Inside a spring damper, one piece must carry a friction ring and stop the springs from coming out toward the gearbox. It turns with the drive plate. Heights are from the spring axes.

- Drive plate: top face at 1.5 mm, 3 mm thick, with six slots from radius 95.5 to 98.5. Measured from the spring angles below, four run from -7 to +7°; those at 30 and 210° run from -4.8 to +7°.
- Springs on radius 68: four 52 long, 31 across, at 90, 150, 270, 330°; two 35 long, 30 across, at 25.5 and 205.5°. The piece must not push on their ends.
- Friction ring: 178.5 to 188 mm across, seated at 5.5 mm, with six lugs 14 wide reaching in to radius 81, at 0° + 60°n.
- A side plate turns above, its face at 7.7 mm; a 94 mm hub flange turns inside.
- Axial load up to 650 N; friction torque 15 N m.
- Dry, 120 °C. Yearly need: 20,000.

A shallow drawn cup does both jobs in one pressing. I take 1 mm DC01, which draws well, and carbonitride it lightly because springs and ring rub on it.

The flat top lies from 6 to 7 mm, 0.7 mm below the side plate. A step lowers the rim to seat the ring at 5.5 mm, so the ring can wear by 0.7 mm before steel meets steel. Slots 14.2 mm wide take its lugs. The bore is 97 mm, clear of the flange.

At 6 mm height a 31 mm spring is 28.6 mm wide. From the inner lip to the ends of the outer edge the long windows measure 29.2 mm, so the lips hold the spring along its inside and, near its ends, on its outside. The outer edge arches away in the middle and holds nothing.

The 194 mm skirt comes down to the drive plate, and six tabs 18 mm wide enter its slots. In the two closer slots the cage can turn less than 0.4° either way, under 0.5 mm at the springs. The windows leave 0.6 mm at the spring ends, so the tabs bear first.

The part in CadQuery (millimetres):

```python
"""Spring cage."""

import cadquery as cq
from math import atan2, cos, radians, sin, sqrt, tan

HUB_L = 35
RIVET_PCD = 76
RIVET_HOLE = 6
FLANGE_D = RIVET_PCD + 3 * RIVET_HOLE  # the hub's flange, 1.5 d beyond the rivets' centres
SPRING_R = 68
LONG_D = 31
SHORT_D = 30
LONG_L = 52
SHORT_L = 35
LONG_AT, SHORT_AT = (90, 150, 270, 330), (30, 210)
SHORT_SHIFT = -4.5  # degrees from SHORT_AT to the middles of the short springs
PLATE_T = 3
PLAY = 0.2
LIP_PLAY = 0.4
LONG_CROWN, SHORT_CROWN = 3, 0.8  # rise of a window's outer edge
SIDE_Z = 7.7
CAGE_D, CAGE_T, CAGE_Z, CAGE_BEND, CAGE_CORNER = 194, 1, 6, 2, 0.6
CAGE_BORE, CAGE_END_PLAY = FLANGE_D + 3, 0.6  # its tabs bear before its windows meet the springs' ends
STEP_TOP_D, STEP_FOOT_D, STEP_BLEND = 172, 177, 2  # the step that seats the friction ring
RELIEF_L, RELIEF_DEPTH = 7, 3
TRIM = 0.1  # trimming leaves this on the skirt, which then stands on the drive plate
TAB_START, TAB_W, TAB_SHIFT = 30, 18, 0.9
RING_ID = 178.5
RING_T = 2.2
LUGS, LUG_W, EAR_R = 6, 14, 81  # the friction ring is keyed by lugs, in slots that let it shrink and grow
LUG_ROOM = 0.8
RING_Z = SIDE_Z - RING_T


def turned(body, angle):
    return body.rotate((0, 0, 0), (0, 0, 1), angle)


def half_chord(d, z):
    """Half the width of a spring at the height z."""
    return sqrt((d / 2) ** 2 - z**2)


def cage_window(length, d, crown):
    """An arched outer lip, and an inner lip between two reliefs."""
    half, y = half_chord(d, CAGE_Z), length / 2 + CAGE_END_PLAY
    x_in, x_out = SPRING_R - half - PLAY, SPRING_R + half + LIP_PLAY
    side = [(x_out, y), (x_in - RELIEF_DEPTH, y), (x_in - RELIEF_DEPTH, y - RELIEF_L + RELIEF_DEPTH), (x_in, y - RELIEF_L)]
    return (
        cq.Workplane("XY")
        .polyline(side + [(px, -py) for px, py in reversed(side)])
        .threePointArc((x_out + crown, 0), (x_out, y))
        .close()
        .extrude(HUB_L)
        .edges("|Z").edges("not >X").fillet(RELIEF_DEPTH * 0.8)
        .edges("|Z").edges(">X").fillet(CAGE_CORNER)
    )


def cage_holes():
    """Windows, bore, and slots for the friction ring's lugs."""
    slot_l = RING_ID / 2 - EAR_R + LUG_ROOM
    slot = cq.Sketch().rect(slot_l, LUG_W + PLAY).vertices().fillet(CAGE_CORNER)
    holes = (
        cq.Workplane("XY")
        .circle(CAGE_BORE / 2)
        .extrude(HUB_L)
        .polarArray(EAR_R - LUG_ROOM + slot_l / 2, 0, 360, LUGS)
        .placeSketch(slot)
        .extrude(HUB_L)
    )
    long = cage_window(LONG_L, LONG_D, LONG_CROWN)
    short = cage_window(SHORT_L, SHORT_D, SHORT_CROWN)
    for angle in LONG_AT:
        holes = holes.union(turned(long, angle))
    for angle in SHORT_AT:
        holes = holes.union(turned(short, angle + SHORT_SHIFT))
    return holes


def cage_face(t):
    """The corners and radii of the cage's inner (t = 0) or outer face."""
    shift, seat = t * tan(atan2(CAGE_Z + CAGE_T - RING_Z, (STEP_FOOT_D - STEP_TOP_D) / 2) / 2), RING_Z - CAGE_T + t
    return [((STEP_TOP_D / 2 + shift, CAGE_Z + t), STEP_BLEND + t), ((STEP_FOOT_D / 2 + shift, seat), STEP_BLEND + CAGE_T - t), ((CAGE_D / 2 - CAGE_T + t, seat), CAGE_BEND + t)]


inner, outer, foot = cage_face(0), cage_face(CAGE_T), PLATE_T / 2 + TRIM

# trimmed by cams from two sides
bars = (
    cq.Workplane("XY", origin=(0, 0, foot - PLATE_T))
    .rect(TAB_W, CAGE_D + 1)
    .extrude(PLATE_T)
    .rarray(1, (CAGE_D - CAGE_T) * sin(radians(TAB_START)), 1, 2)
    .rect(CAGE_D, TAB_W * cos(radians(TAB_START)))
    .extrude(PLATE_T)
)
tabs = (
    cq.Workplane("XY", origin=(0, 0, foot - PLATE_T))
    .circle(CAGE_D / 2)
    .circle(CAGE_D / 2 - CAGE_T)
    .extrude(PLATE_T)
    .intersect(bars)
)

section = cq.Sketch().polygon(
    [
        (0, CAGE_Z),
        *[point for point, _ in inner],
        (CAGE_D / 2 - CAGE_T, foot),
        (CAGE_D / 2, foot),
        *[point for point, _ in reversed(outer)],
        (0, CAGE_Z + CAGE_T),
        (0, CAGE_Z),
    ]
)
for (x, z), radius in inner + outer:
    section = section.reset().vertices(cq.selectors.NearestToPointSelector((x, z, 0))).fillet(radius)
section = section.reset()

result = (
    cq.Workplane("XZ")
    .placeSketch(section)
    .revolve(360, (0, 0, 0), (0, 1, 0))
    .cut(cage_holes())
    .union(turned(tabs, TAB_SHIFT))
)
```
